Design the housing of the upright joint that turns an exoskeleton's leg about a vertical axis. Heights count up from the main bearing's lower face; the axis is the centre.

- Crossed roller bearing 80 mm outside, 0 to 13. A ring clamps it from below with twelve M4 screws on a 44 mm radius.
- The hub inside is 58 mm across up to 19; a 43 mm gear cup stands above it.
- Fixed gear ring, 60 mm outside, lower face at 41.4, twelve M3 screws on 27 mm radius.
- Motor can on top at 79: pilot 76 mm, 6 deep, six M4 screws on 44 mm radius.
- Bracket: flat face 60 mm ahead, 44 wide. Four M8 screws at ±11, heights 12 and 69; two 8 mm dowels on the centre line, heights 20 and 62.

Loads: 70 Nm about the axis, and 2,000 N at a foot 152 mm inboard. Ten a year.

Round bores and a flat bracket face in one piece point to milling from 7075 bar.

The bearing seat is 12.8 mm deep, so the bearing stands 0.2 mm proud and the clamp ring grips it, not the housing. The wall round it is 10 mm, because the leg's moment enters there. Above, the body shrinks to a radius of 43 mm, with six bosses for the can's screws.

A web of 7.4 mm, open 47 mm in the middle for the gear cup, carries the gear ring in a 60 mm seat. Its M3 threads run right through. 70 Nm puts 216 N across each screw.

The foot's offset twists the bracket joint with 2,000 x 0.152 = 304 Nm. If friction gave nothing, the dowels, 42 mm apart, would take 7.2 kN each: 151 MPa on 8 x 6 mm of aluminium. The M8 threads are 15 mm deep.

CAD program (CadQuery, mm):

```python
"""Yaw housing. The main bearing's lower face, from which the brief counts heights, lies at z = 93; x points ahead, to the bracket."""

import math
import cadquery as cq

PITCH = {2.5: 0.45, 3: 0.5, 4: 0.7, 5: 0.8, 6: 1.0, 8: 1.25, 10: 1.5}
LEAD_IN = 0.5
PRESS = 0.02
PIN_D = 8
BRACKET_Y = -60
BRACKET_W = 44
BRACKET_SCREWS, BRACKET_DOWEL_Z = [(x, z) for x in (-11, 11) for z in (105, 162)], (113, 155)
YAW_D = 96
YAW_Z = 93
YAW_TOP = 172
YAW_SCREW_R = 44
YAW_SCREWS = 6
SPLINE_Z = 134.4
SPLINE_SCREW_R = 27
SPLINE_WEB = 7.4
PINCH = 0.2
CLAMP_SCREWS = 12
YAW_COLLAR_D, YAW_COLLAR_TOP = 100, 107  # the wall round the crossed roller bearing
HUB_R = YAW_D / 2 - 5
BOSS_R = 4.5
BLEND = 10.5
CORNER = 2


def polar(r, degrees):
    return r * math.cos(math.radians(degrees)), r * math.sin(math.radians(degrees))


def lugged(half, low, high):
    """A slab with a square lug toward +x; half lists the ends of its tangent arcs from the lug's +y side to the back."""
    reach, side = -BRACKET_Y, BRACKET_W / 2
    sketch = (
        cq.Workplane("XY", origin=(0, 0, low))
        .moveTo(reach, CORNER - side)
        .lineTo(reach, side - CORNER)
        .tangentArcPoint((reach - CORNER, side), relative=False)
        .lineTo(*half[0])
    )
    for point in half[1:] + [(x, -y) for x, y in reversed(half)]:
        sketch = sketch.tangentArcPoint(point, relative=False)
    return (
        sketch.lineTo(reach - CORNER, -side)
        .tangentArcPoint((reach, CORNER - side), relative=False)
        .close()
        .extrude(high - low)
    )


def boss_plan():
    """Half the outline of the hub with its screw bosses, blended into each other and into the lug."""

    def on_boss(angle, centre):
        x, y = polar(YAW_SCREW_R, angle)
        t = BOSS_R / (BOSS_R + BLEND)
        return x + (centre[0] - x) * t, y + (centre[1] - y) * t

    x, y = polar(YAW_SCREW_R, 30)
    blend_y = BRACKET_W / 2 + BLEND
    blend_x = x + math.sqrt((BOSS_R + BLEND) ** 2 - (blend_y - y) ** 2)
    points = [(blend_x, BRACKET_W / 2), on_boss(30, (blend_x, blend_y))]

    r = HUB_R + BLEND
    swing = math.degrees(math.acos((r**2 + YAW_SCREW_R**2 - (BOSS_R + BLEND) ** 2) / (2 * r * YAW_SCREW_R)))
    for angle in (30, 90, 150):
        if angle > 30:
            points += [polar(HUB_R, angle - swing), on_boss(angle, polar(r, angle - swing))]
        points += [on_boss(angle, polar(r, angle + swing)), polar(HUB_R, angle + swing)]
    return points


def collar_plan():
    """Half the outline of the collar, blended into the lug."""
    r = YAW_COLLAR_D / 2
    blend_y = BRACKET_W / 2 + BLEND
    blend_x = math.sqrt((r + BLEND) ** 2 - blend_y**2)
    t = r / (r + BLEND)
    return [(blend_x, BRACKET_W / 2), (blend_x * t, blend_y * t)]


def drilled(d, depth, places):
    return places.circle(d / 2).extrude(-depth)


def tapped(d, depth, places):
    return drilled(d, depth, places).union(drilled(round(d - PITCH[d], 1), depth + 2 * PITCH[d], places))


low = YAW_Z + PINCH

# stepped bores from both ends, with a lead-in at each mouth
bores = (
    cq.Workplane("XZ")
    .polyline([
        (0, low),
        (80 / 2 + LEAD_IN, low),
        (80 / 2, low + LEAD_IN),
        (80 / 2, YAW_Z + 13),
        (72 / 2, YAW_Z + 13),
        (72 / 2, SPLINE_Z - SPLINE_WEB),
        (47 / 2, SPLINE_Z - SPLINE_WEB),
        (47 / 2, SPLINE_Z),
        (60 / 2, SPLINE_Z),
        (60 / 2, SPLINE_Z + 6),
        (76 / 2, SPLINE_Z + 6),
        (76 / 2, YAW_TOP - LEAD_IN),
        (76 / 2 + LEAD_IN, YAW_TOP),
        (0, YAW_TOP),
    ])
    .close()
    .revolve(360, (0, 0, 0), (0, 1, 0))
)

underside = cq.Workplane(cq.Plane(origin=(0, 0, low), xDir=(1, 0, 0), normal=(0, 0, -1)))
top = cq.Workplane("XY", origin=(0, 0, YAW_TOP))
web = cq.Workplane("XY", origin=(0, 0, SPLINE_Z))
bracket = cq.Workplane("YZ", origin=(-BRACKET_Y, 0, 0))

housing = (
    lugged(boss_plan(), low, YAW_TOP)
    .union(lugged(collar_plan(), low, YAW_COLLAR_TOP))
    .cut(bores)
    .cut(tapped(4, 10, underside.polarArray(YAW_SCREW_R, 0, 360, CLAMP_SCREWS)))
    .cut(tapped(4, 9, top.polarArray(YAW_SCREW_R, 30, 360, YAW_SCREWS)))
    .cut(drilled(3, SPLINE_WEB, web.polarArray(SPLINE_SCREW_R, 0, 360, 12)))
    .cut(tapped(8, 15, bracket.pushPoints(BRACKET_SCREWS)))
    .cut(drilled(PIN_D - PRESS, 6, bracket.pushPoints([(0, z) for z in BRACKET_DOWEL_Z])))
)

result = housing
```
